The calf shell covers the mechanism of a powered prosthetic knee. Heights are from the knee axis.

- It reaches from the shin cover's level seam, 212 mm down, to the collar, whose V ends 64 mm down in front and whose side hooks catch 7 mm down, 19 mm ahead and 38.5 mm out.
- It slides on from below over a frame 68 mm wide. At the rear, a board 66 mm wide must stay within reach, under a rear cover that screws on and closes the back, but for a notch at the top where the socket adapter lies at full flexion.
- The frame's rear rails, 29 mm either side of centre and 30 mm behind a line that runs from the knee axis down and 8° forward, have M3 threads 162 and 180 mm down it. Their screws hold the shell and the rear cover, and the lowest pair the shin cover too.
- A power button and a charging socket (M16 × 1, 8 mm deep, 18 mm bezel, nut 18 across flats and 2.5 thick) sit 38 mm down, 9 mm behind the axis, 45.5 mm out.
- Outside at most 130 × 145 mm.
- Knocks, rain, −10 to 40 °C. 100 a year; no budget for moulds.

The shell carries only knocks and its own fittings, but it has pads, pockets and ledges that face inward. A mould would need slides for them, and there is no money for moulds, so it is sintered in PA12 and painted. The wall is 2 mm.

A window 74 mm wide, open at the top, bares the 66 mm board, and the rear cover closes it but for the notch, below which a ledge in the cover sheds rain from the board. The rest is one piece, so no upright seam shows in front.

At each rear rail a tab 4 mm thick reaches in from the wall, with clearance holes for the M3 screws 162 and 180 mm down.

The wall is curved where button and socket go, so each gets a flat pad inside and a flat recess for its bezel. The panel there is 3 mm thick, and a hexagon pocket behind it keeps the nut from turning. Button and socket can then be screwed in from outside once the shell is on.

Near the top, a ledge 3 mm high on each side gives the collar something to hook under.

The model, in CadQuery:

```python
"""Calf shell. z is up from the floor and the front faces -y; the knee axis lies along x at y = 28, z = 490."""

import math
import cadquery as cq

KNEE_Y, KNEE_Z = 28, 490
LEAN = 8  # degrees, of the line that runs down and forward from the knee axis
SLIDE_OFFSET = 6  # FRAME_REAR is measured from a parallel line, this far behind the first
LEG = [
    (160, 28, -35, 37, 1, 1.9, 2.2),
    (190, 28, -33, 37, 1, 1.8, 2.2),
    (220, 31, -34, 43, 5, 1.9, 2.2),
    (250, 38, -36, 55, 7, 2.0, 2.2),
    (278, 43, -37, 67, 11, 2.0, 2.2),
    (322, 52, -41, 78, 17, 1.9, 2.3),
    (357, 56, -44, 80, 19, 1.8, 2.3),
    (392, 57, -47, 74, 20, 1.8, 2.4),
    (427, 54, -48, 68, 20, 1.8, 2.6),
    (460, 49, -45, 67, 21, 1.9, 2.7),
    (478, 46, -40, 66, 22, 2.0, 2.8),
    (493, 44, -33, 66, 22, 2.2, 2.8),
    (504, 37, -26, 60, 19, 2.4, 2.6),
    (514, 29, -17, 44, 12, 2.8, 2.4),
]
RIDGE, RIDGE_ANGLE = 1.6, 30  # the crest down the front of the shin: its height, and where it runs out
WALL = 2
GAP = 0.3  # play round the button, the socket and their nuts
SEAM_Z = 278
COLLAR_V = [(-27, 476), (-20, 451), (-11, 434), (0, 426), (11, 434), (20, 451), (27, 476)]  # x, z
COLLAR_SIDE = [(-50, 455), (-31, 474), (-17, 484), (5, 491), (35, 493), (80, 492)]  # y, z
HOOK_X = 38.5
HOOK_Y = 9
HOOK_Z = 483
HOOK_W = 10
HATCH_HALF, HATCH_Z, HATCH_R = 37, 292, 6  # rear cover
COVER_SCREW_Z = [-52, -162, -180]  # the rear cover's screws, along the leaning line; the lower two hold the calf shell too, and the lowest the shin cover
BOSS_D = 9.5
TAB_T = 4
BUTTON_X, BUTTON_Y, BUTTON_Z = 45.5, 37, 452
BUTTON_D = 18
BUTTON_THREAD = 16
BUTTON_DEPTH = 8
BUTTON_PANEL = 3
PANEL_NUT = 18
PANEL_NUT_T = 2.5
HEAD_TOP = 19
FRAME_IN = 24
FRAME_OUT = 34
FRAME_REAR = 24
CLEAR = {3: 3.4, 4: 4.5, 5: 5.5, 6: 6.6}
SIDES = (1, -1)
FAR = 600


def sin(degrees):
    return math.sin(math.radians(degrees))


def cos(degrees):
    return math.cos(math.radians(degrees))


RAIL_X = (FRAME_IN + FRAME_OUT) / 2
KNEE = cq.Location((0, KNEE_Y, KNEE_Z))
DRIVE = KNEE * cq.Location((0, 0, 0), (1, 0, 0), -LEAN) * cq.Location((0, SLIDE_OFFSET, 0))


def row_at(rows, z, wall=0):
    """The row at height z, on curves that pass through the given rows without overshoot, moved in by wall."""
    rates = [[(v - u) / (b[0] - a[0]) for u, v in zip(a, b)] for a, b in zip(rows, rows[1:])]
    slopes = [rates[0], *([2 * p * q / (p + q) if p * q > 0 else 0 for p, q in zip(a, b)] for a, b in zip(rates, rates[1:])), rates[-1]]
    k = max(i for i in range(len(rates)) if i == 0 or rows[i][0] <= z)
    step = rows[k + 1][0] - rows[k][0]
    t = (z - rows[k][0]) / step
    ends = list(zip(rows[k], rows[k + 1], slopes[k], slopes[k + 1]))
    row = [a + (b - a) * t * t * (3 - 2 * t) + step * t * (1 - t) * ((1 - t) * p - t * q) for a, b, p, q in ends]
    for column, inward in ((1, -1), (2, 1), (3, -1)):
        a, b, p, q = ends[column]
        slope = 6 * t * (1 - t) * (b - a) / step + (1 - t) * (1 - 3 * t) * p + t * (3 * t - 2) * q
        row[column] += inward * wall * math.hypot(1, slope)
    return row


def section_at(rows, z, wall=0):
    """A level section: two half superellipses that meet at the widest line, with a ridge in front."""
    _, half, front, rear, widest, full_front, full_rear = row_at(rows, z, wall)
    angles, points = sorted([*range(0, 360, 15), 174, 186]), []
    for angle in angles:
        depth, power = (rear - widest, full_rear) if cos(angle) > 0 else (widest - front, full_front)
        reach = (abs(sin(angle)) ** power + abs(cos(angle)) ** power) ** (-1 / power)
        crest = RIDGE * max(0, 1 - abs(angle - 180) / RIDGE_ANGLE) ** 3
        points.append(cq.Vector(-half * reach * sin(angle), widest + depth * reach * cos(angle) - crest, z))
    edge = cq.Edge.makeSpline(points, periodic=True, parameters=[angle / 15 for angle in (*angles, 360)])
    return cq.Wire.assembleEdges([edge])


def leg(wall=0):
    """The body through the rows; its sections lie closer toward both ends."""
    low, high = LEG[0][0] - wall / 4, LEG[-1][0] + wall / 4  # a room runs out past both ends
    sections = [section_at(LEG, low + (high - low) * (1 - cos(angle)) / 2, wall) for angle in range(0, 181, 6)]
    return cq.Workplane(obj=cq.Solid.makeLoft(sections))


def above(plane, curve, limit):
    """The outline of all that lies above a curve."""
    return (
        cq.Workplane(plane)
        .spline(curve)
        .lineTo(curve[-1][0], limit)
        .lineTo(curve[0][0], limit)
        .close()
    )


def collar_zone():
    """What the collar takes of the leg: its top and the V in front."""
    front = above("XZ", COLLAR_V, KNEE_Z + HEAD_TOP).extrude(FAR / 10)
    top = above("YZ", COLLAR_SIDE, FAR).extrude(FAR / 4, both=True)
    return front.union(top)


def rear_window(half, low, radius):
    """A window in the back of the leg, open at the top."""
    return (
        cq.Workplane(origin=(0, KNEE_Y, low))
        .box(2 * half, FAR / 4, FAR, centered=(True, False, False))
        .edges("|Y")
        .fillet(radius)
    )


def button_plane(side, offset=0):
    """The plane of the button or the socket, facing outward."""
    return cq.Workplane(
        cq.Plane(origin=(side * (BUTTON_X + offset), BUTTON_Y, BUTTON_Z), xDir=(0, 1, 0), normal=(side, 0, 0))
    )


tab_z = COVER_SCREW_Z[1:]

room = leg(WALL)
for side in SIDES:  # flat pads for button and socket
    room = room.cut(button_plane(side, -BUTTON_PANEL - PANEL_NUT_T + 0.5).circle(BUTTON_D / 2 + 3).extrude(15))

drive = cq.Workplane(cq.Plane(DRIVE))
tabs = drive.pushPoints(
    [(side * (FRAME_IN + 20), FRAME_REAR + TAB_T / 2, sum(tab_z) / 2) for side in SIDES]
).box(40, TAB_T, tab_z[0] - tab_z[1] + BOSS_D)
tab_holes = (
    drive.transformed(rotate=(90, 0, 0), offset=(0, FRAME_REAR, 0))
    .pushPoints([(side * RAIL_X, z) for side in SIDES for z in tab_z])
    .circle(CLEAR[3] / 2 + 0.1)
    .extrude(3 * TAB_T / 2, both=True)
)
ledges = (  # ledge for the collar's hook
    cq.Workplane(origin=(0, HOOK_Y, HOOK_Z))
    .pushPoints([(side * (HOOK_X + 10), 0) for side in SIDES])
    .box(20, HOOK_W + 2, 3, centered=(True, True, False))
)
ribs = tabs.cut(tab_holes).union(ledges).intersect(leg(WALL / 2))

shell = (
    leg()
    .cut(room)
    .cut(cq.Workplane().box(FAR, FAR, SEAM_Z, centered=(True, True, False)))
    .cut(collar_zone())
    .cut(rear_window(HATCH_HALF, HATCH_Z, HATCH_R))
    .union(ribs)
)
for side in SIDES:
    shell = shell.cut(button_plane(side).circle((BUTTON_THREAD + GAP) / 2).extrude(-BUTTON_DEPTH))
    shell = shell.cut(button_plane(side).circle(BUTTON_D / 2 + GAP).extrude(10))
for side in SIDES:  # pockets for the nuts
    shell = shell.cut(
        button_plane(side, -BUTTON_PANEL).polygon(6, (PANEL_NUT + GAP) / cos(30)).extrude(-PANEL_NUT_T)
    )

result = shell
```
